- Carries a rubber tyre on a small robot's drive shaft. 40,000 a year.
- Datum: the tyre's middle plane, on the axle. Outward is positive.
- Shaft: 5.94 mm across with one flat 2.4 mm from its axis, from −16.5 to its end at −1.5. The end has an M3 thread 7 mm deep.
- Tyre: 25 mm wide, with two beads that are 50.4 mm across when free and 2.5 mm wide. Their outer faces stand 10.7 mm to each side of the datum. Outside them the tyre clears 56.4 mm.
- The gearbox ends at −18.9.
- Loads: 0.2 N m of drive, and 55 N across the axle when a child leans on the robot.
- A child fits and removes it by hand and with a screwdriver. M4 parts should screw to its face, at six places on a 16 mm circle.

A child must push it on by hand, yet it may not slip. So the hub has a 14 mm long D-shaped socket with 0.06 mm of play, and an M3 screw clamps its 2.5 mm floor to the shaft's end. The socket has draft for the mould; five straight ribs inside it do the guiding.

ABS, injection moulded, forms spokes, socket and tyre seat in one shot. The core makes the back, the cavity the face, and two slides the tyre's well.

The well is 52 mm across, so it stretches the 50.4 mm beads and they grip. Lips of 56 mm, 1.8 mm wide, keep them in. The wall under the well is 1.7 to 2 mm, but at the windows' outer ends the skirts thicken it to as much as 3.6 mm; a sink mark there hides under the tyre, between its beads.

Six spokes, 8 to 9 mm wide and 2.2 mm thick, have skirts along the windows that stiffen them against the sideways bending of an overhung wheel. Six holes in the hub's face take M4 parts. They are moulded 3.25 to 3.4 mm across, then tapped M4 through their full 7 mm. Plain 4.2 mm holes would hold nothing: an M4 screw passes freely, and behind the face the hub leaves only 2.6 mm from each hole's middle, where a nut 7 mm across its flats needs 3.5 mm. Shallow panels and three dimples mark the spokes.

The model, in CadQuery:

```python
"""Rim."""

from math import asin, cos, degrees, pi, radians, sin, tan
import cadquery as cq

GRID = 8  # toy-brick pitch
M4, M4_PILOT = 4, 3.3  # the thread, and the hole that is tapped for it
TYRE_W = 25
RIM_D, RIM_WELL_D, RIM_BORE_D, RIM_LIP = 56, 52, 48, 1.8
SPOKES, SPOKE_W, SPOKE_T, SPOKE_SKIRT, SPOKE_ROOT_R = 6, 8, 2.2, 1.6, 4.5
HUB_FACE_Z, HUB_FACE_R, SPOKE_END_Z, SKIRT_Z = 5.5, 12.5, 8.5, 0.5
SPOKE_PANEL_R, SPOKE_BORDER, SPOKE_PANEL_DEPTH, DIMPLE_R, DIMPLE_D = 16, 1.2, 0.3, 18.5, 2.4
HUB_D, HUB_END_Z, HUB_FLOOR = 11, -15.5, 2.5
WHEEL_X = 67.5
SHAFT_D, SHAFT_FLAT, SHAFT_END_Z, SHAFT_PLAY = 6, 2.4, 66, 0.06  # 6 mm D shaft
DRAFT = 1
RIB_DRAFT = 0.6
SEAT_RIB_W = 0.8


def polar(r, angle, centre=(0, 0)):
    return centre[0] + r * cos(radians(angle)), centre[1] + r * sin(radians(angle))


def level(z):
    return cq.Workplane("XY", origin=(0, 0, z))


def posts(points, d, z0, z1, angle=0.0):
    """Round bosses or holes, d across at z0 and narrowing toward z1."""
    height = abs(z1 - z0)
    pull = cq.Vector(0, 0, 1 if z1 > z0 else -1)
    solids = []
    for x, y in points:
        base = cq.Vector(x, y, z0)
        if angle:
            solids.append(cq.Solid.makeCone(d / 2, d / 2 - height * tan(radians(angle)), height, base, pull))
        else:
            solids.append(cq.Solid.makeCylinder(d / 2, height, base, pull))
    return cq.Workplane(obj=cq.Compound.makeCompound(solids))


def turned(points):
    """Revolves a section of (radius, z) points about z."""
    return cq.Workplane("XZ").polyline(points).close().revolve(360, (0, 0, 0), (0, 1, 0))


def d_prism(d, flat, z0, z1, angle=0.0):
    """A D section drawn up from z0, narrowing toward z1."""
    beyond_flat = (
        cq.Workplane("YZ")
        .polyline([(flat, z0), (d, z0), (d, z1), (flat - (z1 - z0) * tan(radians(angle)), z1)])
        .close()
        .extrude(d, both=True)
    )
    return posts([(0, 0)], d, z0, z1, angle).cut(beyond_flat)


def ribbed_seat(d, flat, mouth, floor, ribs):
    """A drafted pocket with straight ribs, which hold a part of that D section."""
    depth = floor - mouth
    wide = depth * tan(radians(RIB_DRAFT)) + 0.1
    pocket = d_prism(d + 2 * wide, flat + wide, mouth, floor, RIB_DRAFT)
    rib = level(mouth).box(RIM_D, SEAT_RIB_W, depth, centered=(False, True, False))
    for angle in ribs:
        pocket = pocket.cut(rib.rotate((0, 0, 0), (0, 0, 1), angle))
    return pocket.union(d_prism(d, flat, mouth, floor))


HUB_HOLES = [polar(GRID, k * 360 / SPOKES) for k in range(SPOKES)]


def rim_window(inset, outer_r, z):
    """The opening between two spokes."""
    half, root_r = 180 / SPOKES, SPOKE_ROOT_R - inset
    centre = ((SPOKE_W / 2 + SPOKE_ROOT_R) / sin(pi / SPOKES), 0)
    end = half - degrees(asin((SPOKE_W / 2 + inset) / outer_r))
    start = polar(root_r, -90 - half, centre)
    return (
        level(z)
        .moveTo(*start)
        .lineTo(*polar(outer_r, -end))
        .threePointArc((outer_r, 0), polar(outer_r, end))
        .lineTo(*polar(root_r, 90 + half, centre))
        .threePointArc((centre[0] - root_r, 0), start)
        .close()
        .val()
    )


def rim_windows(skirt=0.0):
    """The six tapered openings, or with a skirt the walls round them."""
    outer = (RIM_BORE_D / 2 + 1,) * 2 if skirt else (RIM_BORE_D / 2 - 0.3, RIM_BORE_D / 2 - 1.6)
    window = cq.Solid.makeLoft(
        [rim_window(-skirt, outer[0], SPOKE_END_Z + 0.5), rim_window(SPOKE_SKIRT - skirt, outer[1], SKIRT_Z)], True
    )
    turns = [cq.Location(cq.Vector(0, 0, 0), cq.Vector(0, 0, 1), (k + 0.5) * 360 / SPOKES) for k in range(SPOKES)]
    return cq.Workplane(obj=cq.Compound.makeCompound([window.moved(turn) for turn in turns]))


def rim_dish(drop=0.0):
    return [(0, HUB_FACE_Z - drop), (HUB_FACE_R, HUB_FACE_Z - drop), (RIM_BORE_D / 2 + 1.2, SPOKE_END_Z - drop)]


half, bore, well = TYRE_W / 2, RIM_BORE_D / 2, RIM_WELL_D / 2
floor, panel_w = SHAFT_END_Z - WHEEL_X, SPOKE_W - 2 * SPOKE_BORDER


def sunk(depth):
    """The space in front of the dish, sunk into it by depth."""
    return turned([*rim_dish(depth), (bore + 1.2, half), (0, half)])


panels = (
    cq.Workplane("XY")
    .polarArray((SPOKE_PANEL_R + bore - 1.7) / 2, 0, 360, SPOKES)
    .rect(bore - 1.7 - SPOKE_PANEL_R, panel_w)
    .extrude(half)
    .edges("|Z")
    .fillet(0.6)
)
panels = sunk(SPOKE_PANEL_DEPTH).intersect(panels)
dimples = sunk(2 * SPOKE_PANEL_DEPTH).intersect(
    posts([polar(DIMPLE_R, k * 360 / SPOKES) for k in range(0, SPOKES, 2)], DIMPLE_D, 0, half)
)
ring = (
    cq.Workplane("XZ")
    .moveTo(bore + 0.3, -half)
    .lineTo(RIM_D / 2 - 0.5, -half)
    .tangentArcPoint((RIM_D / 2, 0.5 - half), relative=False)
    .lineTo(RIM_D / 2, RIM_LIP - 0.2 - half)
    .lineTo(well, RIM_LIP - half)
    .lineTo(well, half - RIM_LIP)
    .lineTo(RIM_D / 2, half - RIM_LIP + 0.2)
    .lineTo(RIM_D / 2, half - 0.5)
    .tangentArcPoint((RIM_D / 2 - 0.5, half), relative=False)
    .lineTo(bore + 0.2, half)
    .lineTo(bore, HUB_FACE_Z + 1.5)
    .close()
    .revolve(360, (0, 0, 0), (0, 1, 0))
)
slots = (
    cq.Workplane("XY")
    .polarArray(bore - 1.7, 0, 360, SPOKES)
    .rect(2.2, panel_w)
    .extrude(half, both=True)
)

rim = (
    rim_windows(SPOKE_SKIRT)
    .cut(sunk(0))
    .union(turned([*rim_dish(), *reversed(rim_dish(SPOKE_T))]))
    .union(ring)
    .union(posts([(0, 0)], HUB_D, HUB_FACE_Z - 1, HUB_END_Z, DRAFT))
    .union(posts(HUB_HOLES, M4 + 3, HUB_FACE_Z - 1, floor, DRAFT))
    .cut(rim_windows())
    .cut(posts(HUB_HOLES, M4_PILOT + 0.1, floor, half, RIB_DRAFT))  # tapped M4 right through after moulding
    .cut(slots)
    .cut(panels)
    .cut(dimples)
)
# D socket whose five straight ribs slide onto the shaft by hand, and the seat of the M3 screw that clamps its floor
rim = (
    rim.cut(ribbed_seat(SHAFT_D, SHAFT_FLAT + SHAFT_PLAY / 2, HUB_END_Z, floor, (65, 115, 200, 270, 340)))
    .cut(
        turned(
            [
                (0, HUB_END_Z),
                (SHAFT_D / 2 + 0.5, HUB_END_Z),
                (SHAFT_FLAT - 0.1, HUB_END_Z + 1.2),
                (0, HUB_END_Z + 1.2),
            ]
        )
    )
    .cut(posts([(0, 0)], 3.4, half, floor))
    .cut(posts([(0, 0)], 6.7, HUB_FACE_Z, floor + HUB_FLOOR, DRAFT))
)

result = rim
```
